- Carries one wheel of a small rover and takes its torque from a coupling disc.
- Datum: inner side face of the first bearing, outward positive. On the shaft sit a bearing (8 mm bore, 0 to 5), a spacer (8.05 mm bore, 5 to 10), a bearing (8 mm bore, 10 to 16), a seal sleeve (8.05 mm bore, 16 to 22) and the wheel's hub (22 to 28).
- The hub's bore is 8 mm with a flat 3.5 mm from the axis. One central M3 screw with a washer draws wheel, sleeve and inner rings together.
- The first bearing's outer ring starts at 11 mm diameter and must not be touched. A wave washer with a 12.8 mm bore lies from -0.9 to 0.
- Coupling disc: 12 mm across, from -4.2 to -2.2, floating 0.3 mm, with four open notches 2.58 mm wide, whose floors lie 2.2 mm from the axis. The next part's face is at -4.5.
- Loads: 0.5 N m torque; 4.2 N m bending and 100 N thrust from a push on the rim.
- 20 a year; greased inside, dusty at the hub.

The stack needs a hard, round seat and a shoulder to be clamped against. I turn the shaft from 420 stainless, harden it and grind the seat to 8 k5, a light press in both bearings. In a plain corner at the shoulder a grinding wheel leaves a radius, and the first bearing's own corner may clear only 0.2 mm, so a larger radius would hold the bearing off its shoulder. A relief groove in that corner, 0.5 mm wide and 0.1 mm deep, lets the wheel run out.

A 9.7 mm shoulder, 0.4 mm long, bears on the inner ring alone. Behind it a 12 mm head holds the coupling's dogs. It passes inside the wave washer and stands 0.4 mm off the outer ring. The dogs are 2.5 mm wide and 2.1 mm long, and stop 0.5 mm short of the next face.

From 17 mm outward the diameter drops to 7.95 mm, so sleeve and wheel slide on by hand. A flat from 21.5 mm to the end takes the drive. The shaft ends 0.4 mm inside the hub, so the screw clamps the stack and not the shaft's end.

The weakest section has both the flat and the M3 hole. There the rim push gives 4,200 / 45 = 93 MPa, far below hardened 420's yield.

CAD program (build123d, mm):

```python
"""Wheel shaft. Its two bearings alone locate it; the dogs on its head take the torque from the coupling's disc.

z = 0 is the face of its head, 1.9 mm inward of the first bearing's inner side face; z runs outward."""

from build123d import *

WHEEL_X = 62  # inner face, from the middle of the rover
CUP_FLOOR_Z = 29
HUB_TOP_Z = 35
HUB_BORE = 8  # 8 mm D shaft, 7.5 over the flat
HUB_FLAT = 3.5
LEAD_IN = 0.3
MOTOR_X = 55  # the gearhead's face
MOTOR_SHAFT_L = 9.5
COUPLING_D, COUPLING_HUB_L, DISC_T = 12, 4.5, 2  # Oldham coupling: the gearhead gives torque and takes no load from the wheel
DOG_W, DOG_H, DOG_BORE = 2.5, 2.1, 7.5  # two dogs on the coupling's hub and two, across them, on the wheel shaft
DISC_FLOAT = 0.3
COUPLING_X = MOTOR_X + MOTOR_SHAFT_L - COUPLING_HUB_L  # the hub is flush with the end of the gearhead's shaft
DISC_X = COUPLING_X + COUPLING_HUB_L + DISC_FLOAT
SHAFT_X = DISC_X + DISC_T + DISC_FLOAT  # face of the wheel shaft's head
SHAFT_HEAD_L, SHOULDER_L, SHOULDER_D = 1.5, 0.4, 9.7  # shoulder and spacer bear on the inner rings only
BEARING_ID, BEARING_GRIP = 8, 0.004  # shaft 8 k5
SEAT_RELIEF_W, SEAT_RELIEF_T = 0.5, 0.1  # groove at the shoulder, where the grinding wheel runs out
FIXED_W = 6
FLOATING_W = 5
SPACER_L = 5  # the middle of the tread lies between the bearings
FLOATING_X = SHAFT_X + SHAFT_HEAD_L + SHOULDER_L
SPACER_X = FLOATING_X + FLOATING_W
FIXED_X = SPACER_X + SPACER_L
SLEEVE_X = FIXED_X + FIXED_W
SHAFT_STEP_X = SLEEVE_X + 1  # the bearing seat ends
SHAFT_FLAT_X = WHEEL_X + CUP_FLOOR_Z - 0.5
SHAFT_END_X = WHEEL_X + HUB_TOP_Z - 0.4
SHAFT_PLAY = 0.05  # in the hub, on the diameter and on the flat
SHAFT_HOLE_DEPTH = 9.5
ON_BASE = (Align.CENTER, Align.CENTER, Align.MIN)


def coupling_dogs():
    """Two dogs on z = 0, in line along x, with a lead-in on each flank."""
    with BuildPart() as dogs:
        Box(2 * COUPLING_D, DOG_W, DOG_H, align=ON_BASE)
        chamfer(dogs.edges().filter_by(Axis.X).group_by(Axis.Z)[-1], LEAD_IN)
        Cylinder(COUPLING_D / 2, DOG_H, align=ON_BASE, mode=Mode.INTERSECT)
        Hole(DOG_BORE / 2)
    return dogs.part


def shaft_outline():
    """Half outline (radius, z) of the wheel shaft from the face of its head: head, shoulder, relief groove, bearing seat, hub seat."""
    seat, hub = (BEARING_ID + BEARING_GRIP) / 2, (HUB_BORE - SHAFT_PLAY) / 2
    return [(r, x - SHAFT_X) for r, x in (
        (COUPLING_D / 2, SHAFT_X), (COUPLING_D / 2, SHAFT_X + SHAFT_HEAD_L), (SHOULDER_D / 2, SHAFT_X + SHAFT_HEAD_L), (SHOULDER_D / 2, FLOATING_X), (seat - SEAT_RELIEF_T, FLOATING_X),
        (seat - SEAT_RELIEF_T, FLOATING_X + SEAT_RELIEF_W), (seat, FLOATING_X + SEAT_RELIEF_W), (seat, SHAFT_STEP_X), (hub, SHAFT_STEP_X + LEAD_IN), (hub, SHAFT_END_X - LEAD_IN), (hub - LEAD_IN, SHAFT_END_X))]


length = SHAFT_END_X - SHAFT_X
with BuildPart() as shaft:
    with BuildSketch(Plane.XZ):
        Polygon((0, 0), *shaft_outline(), (0, length), align=None)
    revolve(axis=Axis.Z)
    with Locations((HUB_FLAT - SHAFT_PLAY, 0, SHAFT_FLAT_X - SHAFT_X)):
        Box(HUB_BORE, HUB_BORE, length, align=(Align.MIN, Align.CENTER, Align.MIN), mode=Mode.SUBTRACT)
    with Locations(Rot(180, 0, 90)):
        add(coupling_dogs())
    with Locations((0, 0, length)):
        Hole(1.5, SHAFT_HOLE_DEPTH)  # M3

result = shaft.part
```
